- Holds a small camera level inside a laboratory machine's base, where it looks into a mirror.
- Datum: the point on the base plate straight below the middle of the camera's body. X is the lens axis, Y points to the rear.
- Camera: 130 g, body 30 mm long and 29 mm square, axis 44 mm above the plate. Its rear side, at Y 14.5, has two M3 threads, 5 mm deep, at X ±8 and at axis height.
- Base plate: two M4 threads at X ±8, Y 30. The screws go in from above.
- The picture must stay sharp while a stage starts and stops on the same frame.
- Quantity: 100 a year. Dry, closed space.

Both neighbours offer flat faces at right angles, so one bent angle joins them. It is laser-cut from 2 mm 5052 sheet and bent once, with a 2 mm inside radius. At this volume a milled block would only add cost.

The upright's front face lies at Y 14.5, against the camera. It rises to 54 mm, which leaves 10 mm above the screws. The foot runs to the rear, away from the camera, so a key reaches both M4 screws from above.

The angle is 30 mm wide, as long as the camera's body. Stiffness matters more than strength here. The upright's second moment is 30 × 2³ / 12 = 20 mm⁴, so at 44 mm height it gives 50 N/mm. The foot bends too, up to its screws, and halves that. With 130 g on it, 25 N/mm makes about 70 Hz, well above the stage's starts and stops.

The holes have normal clearance, 3.4 and 4.5 mm, which lets the camera be squared to the mirror before tightening.

The part in build123d (millimetres):

```python
"""Camera bracket."""

import math
from build123d import *

UP = (0, 0, 1)
LEFT = (-1, 0, 0)
RIGHT = (1, 0, 0)
FRONT = (0, -1, 0)
REAR = (0, 1, 0)
CLEAR = {2: 2.2, 2.5: 2.9, 3: 3.4, 4: 4.5, 5: 5.5}
SHEET, SHEET_BEND = 2, 2  # thickness, inside radius
OPTIC_Z = 44
CAMERA_W = 29
CAMERA_SCREWS = (-8, 8)
CAMERA_FOOT_Y = 30


def facing(point, out, along=None):
    """A place on a face whose normal is out."""
    return Location(Plane(origin=point, z_dir=out, x_dir=along or (REAR if out in (LEFT, RIGHT) else RIGHT)))


def side(x):
    return Plane.YZ.offset(x)


def outline(plane, *corners):
    """A sketch through corners; a third number rounds a corner."""
    with BuildSketch(plane) as sketch:
        with BuildLine():
            Polyline(*[c[:2] for c in corners], close=True)
        make_face()
        for c in corners:
            if len(c) > 2 and c[2] > 0:
                fillet(sketch.vertices().sort_by_distance((c[0], c[1], 0))[0], c[2])
    return sketch.sketch


def angle_section(plane, u, v, reach, rise, t=SHEET, r=SHEET_BEND):
    """A bent angle with its heel at u, v; reach and rise are its legs, with their signs."""
    du, dv = math.copysign(t, reach), math.copysign(t, rise)
    return outline(plane, (u, v, r + t), (u + reach, v), (u + reach, v + dv), (u + du, v + dv, r), (u + du, v + rise), (u, v + rise))


def holes(points, out, d, depth, cbore=None, sink=0):
    """Holes into a face, with a counterbore (diameter, depth) or a 90 degree countersink (diameter)."""
    down = (Align.CENTER, Align.CENTER, Align.MAX)
    with Locations(*[facing(p, out) for p in points]):
        Cylinder(d / 2, depth, align=down, mode=Mode.SUBTRACT)
        if cbore:
            Cylinder(cbore[0] / 2, cbore[1], align=down, mode=Mode.SUBTRACT)
        if sink:
            Cone(d / 2, sink / 2, (sink - d) / 2, align=down, mode=Mode.SUBTRACT)


heel = CAMERA_W / 2
with BuildPart() as bracket:
    extrude(angle_section(side(-15), heel, 0, CAMERA_FOOT_Y + 8 - heel, OPTIC_Z + 10), 30, dir=RIGHT)
    holes([(x, CAMERA_FOOT_Y, SHEET) for x in CAMERA_SCREWS], UP, CLEAR[4], SHEET)
    holes([(x, heel, OPTIC_Z) for x in CAMERA_SCREWS], FRONT, CLEAR[3], SHEET)

result = bracket.part
```
